A camera sits in a long hood above a picking belt. This part forms the hood's roof and both its ends.

- The front and back panels are already fixed in outline. They are 1,490 mm long and 258 mm high. The right end is upright for 138 mm, then slopes to the roof, meeting it 113 mm in. Outer corner radii are 17.5 mm at both ends of the slope and 41.5 mm at the left.
- Between the two panels there is 677 mm.
- The camera's axis is 175 mm from the right end and 125 mm in front of the middle. Its bracket reaches 98 mm to the left of it.
- A fitter must reach lens and bracket from above. The way in is closed by a removable lid.
- Dust must stay out. Nobody stands on it.
- 120 a year.

One sheet of 1.5 mm DC01 follows the panels' outline from end to end. Three bends replace four separate plates and the seams between them. They run from front to back, so they stiffen only the ends of the long roof; along its length it is held by the two panels, to which its edges are welded. Inside radii of 16, 16 and 40 mm match the panels' corners, so the edges can be welded without filling.

The opening is 220 by 240 mm. It is centred on the camera from front to back. Along the hood it reaches 200 mm to the left of the axis and only 20 mm to the right, because the bracket and its screws lie on the left and that is where the hand has to go.

Four 7 mm holes take M5 rivet nuts, 12 mm outside the opening. Sheet this thin can't hold a useful thread of its own. The blank is laser-cut with all its openings, folded, welded to the panels and powder-coated.

The model, in build123d:

```python
"""Hood top. x runs to the right, and the hood's right end is at x = 640; y runs to the back from the middle between the panels; z runs up, and the roof's outside is at z = 2025."""

import math
from build123d import *

ADD, CUT = Mode.ADD, Mode.SUBTRACT
CENTRE = [(0, 0)]
WAY = {"x": Vector(1, 0, 0), "y": Vector(0, 1, 0), "z": Vector(0, 0, 1)}


def across(axis, level):
    return {"x": Plane.YZ.offset(level), "y": Plane.XZ.offset(-level), "z": Plane.XY.offset(level)}[axis]


def grid(us, vs):
    return [(u, v) for u in us for v in vs]


def both(size, middle=0):
    return middle - size / 2, middle + size / 2


def oblong(u0, u1, v0, v1):
    return [(u0, v0), (u1, v0), (u1, v1), (u0, v1)]


def grow(sketch, axis, start, end, mode=ADD, taper=0):
    way = WAY[axis] * math.copysign(1, end - start)
    faces = [face if face.normal_at().dot(way) > 0 else -face for face in sketch.faces()]
    extrude(faces, abs(end - start), dir=way, taper=taper, mode=mode)


def prism(axis, points, start, end, r=0, mode=ADD, taper=0):
    with BuildSketch(across(axis, start)) as outline:
        with BuildLine():
            Polyline(*points, close=True)
        make_face()
        if r:
            fillet(outline.vertices(), r)
    grow(outline.sketch, axis, start, end, mode, taper)


def turned(axis, profile, at=CENTRE, mode=ADD):
    """Revolves a profile of (radius, level) points about each point of at."""
    plane, solids = across(axis, 0), []
    for point in at:
        foot = plane.from_local_coords(point)
        corners = [foot + plane.x_dir * r + WAY[axis] * level for r, level in profile]
        solids.append(Solid.revolve(Face(Wire.make_polygon(corners)), 360, Axis(foot, WAY[axis])))
    add(solids, mode=mode)


def rod(axis, d, start, end, at=CENTRE, mode=ADD, taper=0):
    top = d / 2 - abs(end - start) * math.tan(math.radians(taper))
    turned(axis, [(0, start), (d / 2, start), (top, end), (0, end)], at, mode)


def hole(axis, d, start, end, at=CENTRE):
    rod(axis, d, start, end, at, CUT)


def folded(axis, points, t, start, end, radii=None):
    """Sheet of thickness t, bent along a line of points; the metal lies left of the line. radii: inside, one a corner."""
    corners, left, right = [Vector(p) for p in points], [], []
    runs = [(b - a).normalized() for a, b in zip(corners, corners[1:])]
    normals = [Vector(-run.Y, run.X) for run in runs]
    for side, shift in ((right, 0), (left, t)):
        last = corners[0] + normals[0] * shift
        for k, corner in enumerate(corners[1:-1]):
            turn = math.atan2(runs[k].cross(runs[k + 1]).Z, runs[k].dot(runs[k + 1]))
            inside = radii[k] if radii else t
            r = inside + t if turn > 0 else -inside
            centre = corner - runs[k] * abs(r * math.tan(turn / 2)) + normals[k] * r
            arc = [centre - n * (r - shift) for n in (normals[k], (normals[k] + normals[k + 1]).normalized(), normals[k + 1])]
            side += [Edge.make_line(last, arc[0]), Edge.make_three_point_arc(*arc)]
            last = arc[2]
        side.append(Edge.make_line(last, corners[-1] + normals[-1] * shift))
    ends = [Edge.make_line(corners[k], corners[k] + normals[k] * t) for k in (0, -1)]
    grow(across(axis, start) * Face(Wire(right + left + ends)), axis, start, end)


RIVET_HOLE = 7
SHEET = 1.5
PLATE = 2
CABINET_X = (-850, 750)
CABINET_Y = (1720, 2400)
CABINET_D = CABINET_Y[1] - CABINET_Y[0]
PICKING_AT = Location((-110, 1935, 1125))
HOOD_Z = (1765, 2025)
HOOD_END = 640
HOOD_CHAMFER = (113, 120)
CAMERA_AT = (465, PICKING_AT.position.Y)
HOOD_LINE = [(HOOD_END, HOOD_Z[0] + PLATE), (HOOD_END, HOOD_Z[1] - HOOD_CHAMFER[1]), (HOOD_END - HOOD_CHAMFER[0], HOOD_Z[1]), (CABINET_X[0], HOOD_Z[1]), (CABINET_X[0], HOOD_Z[0] + PLATE)]
HOOD_RADII = (16, 16, 40)
HOOD_OPENING = (265, 485, *both(240, CAMERA_AT[1] - sum(CABINET_Y) / 2))
HOOD_SCREWS = grid((HOOD_OPENING[0] - 12, HOOD_OPENING[1] + 12), (HOOD_OPENING[2] + 20, HOOD_OPENING[3] - 20))

with BuildPart() as top:
    folded("y", HOOD_LINE, SHEET, *both(CABINET_D - 2 * SHEET), HOOD_RADII)
    prism("z", oblong(*HOOD_OPENING), HOOD_Z[1], HOOD_Z[1] - SHEET, r=10, mode=CUT)
    hole("z", RIVET_HOLE, HOOD_Z[1], HOOD_Z[1] - SHEET, HOOD_SCREWS)

result = top.part
```
